- Holds a glass-fibre pad, and in one vessel 0.65 kg of charcoal behind it, while helium passes along the vessel.
- Vessel: mild steel, 108.3 mm bore, the datum axis; the screen is welded to its wall.
- Dip tube: 12.7 mm, parallel to the axis and 16 mm off it, passes through.
- The pad is 10 mm thick and soft; it must not be pushed through the openings.
- Gas arrives by a pipe of 90 mm² bore; the screen should open at least ten times that.
- Jolts of 2.5 g; clean, oily helium; no paint or plating on the gas side.
- Four in each compressor, 600 a year.

Charcoal in a 2.5 g jolt pushes with only 0.65 × 2.5 × 9.81 = 16 N, so thin sheet will do. I take 1.52 mm S235, which welds to the vessel's wall, laser cut and deburred by tumbling. It stays bare, as the gas side requires.

The disc is 108.0 mm across, 0.15 mm clear all round: loose enough to slide in, close enough to weld. The hole for the dip tube is 13.1 mm, 16 mm off centre.

The openings are 6 mm, small against the 10 mm pad that lies against them. They stand on four circles 11 mm apart, with about 5 mm of metal between neighbours. Holes that would come within 12 mm of the dip tube's centre are left out, so 55 remain. Together they open 55 × 28.3 = 1,555 mm², 17 times the pipe's bore.

The part in CadQuery (millimetres):

```python
"""Adsorber screen."""

import math
import cadquery as cq

THIN = 1.52
GAS_D = 12.7  # dip tube
VESSEL_D = 114.3
VESSEL_WALL = 3
VESSEL_BORE = VESSEL_D - 2 * VESSEL_WALL
BOSS_Y = 16


def polar(r, angle):
    return r * math.cos(math.radians(angle)), r * math.sin(math.radians(angle))


def packing(height, play=0.0):
    """A layer that fills a vessel round its dip tube."""
    return (
        cq.Workplane("XY")
        .circle((VESSEL_BORE - play) / 2)
        .pushPoints([(0, BOSS_Y)])
        .circle((GAS_D + 0.1 + play) / 2)
        .extrude(height)
    )


holes = [polar(r, 360 * k / n) for r, n in ((11, 6), (22, 12), (33, 18), (44, 24)) for k in range(n)]
screen = (
    packing(THIN, 0.3)
    .faces(">Z")
    .workplane(origin=(0, 0, 0))
    .pushPoints([at for at in holes if math.dist(at, (0, BOSS_Y)) > 12])
    .hole(6)
)

result = screen
```
